- Plain bearing for a boom's main pivot; the same piece also guides a sliding rod of equal size.
- Runs on a ground steel pin of 49.92 mm.
- Sits in a steel tube reamed to 60 mm and 156 mm long, one bearing in each end. Grease enters at the tube's middle.
- The part that swings past the tube's end is 4 mm away and must not rub on steel.
- Load: 68 kN on each bearing at the pivot, turning at 2° a second through 75°. On the rods, less load and 50 mm of slide each way.
- Grit and rain; regreased by fitters.
- 360 a year.

Slow movement under high load, with grease and some grit, suits phosphor bronze. I turn it from bar, since 360 a year doesn't pay for special tooling.

A length of 45 mm gives 68,000 / (50 × 45) = 30 MPa, and leaves a grease space between the two bushes in the tube. The outside is 60.09, a press fit in the reamed bore. Pressing closes the inside by about 0.08, so I bore it to 50.08. It ends at 50.00, with 0.08 mm of running play on the pin.

A 76 mm flange, 3.5 thick, fills most of the 4 mm end gap. Side thrust then meets bronze, and 0.5 mm stays free. The leading end is chamfered so that it starts straight in the press.

CAD program (CadQuery, mm):

```python
"""Pivot bush."""

import cadquery as cq

PRESS = 0.09
CLOSURE = 0.08
PIVOT_PIN = 50
SIDE = "XZ"


def turned(*corners):
    """A body of revolution about z through (radius, z) corners."""
    return cq.Workplane(SIDE).polyline(corners).close().revolve(360, (0, 0, 0), (0, 1, 0))


def bush(bore, d, long, flange, t):
    """A flanged bush, its flange on z = 0, bored larger by what the press takes back."""
    a, b = (bore + CLOSURE) / 2, (d + PRESS) / 2
    return turned(
        (a + 0.5, -long),
        (b - 0.5, -long),
        (b, 1.5 - long),
        (b, 0),
        (flange / 2, 0),
        (flange / 2, t),
        (a + 1, t),
        (a, t - 1),
        (a, 0.5 - long),
    )


result = bush(PIVOT_PIN, 60, 45, 76, 3.5)
```
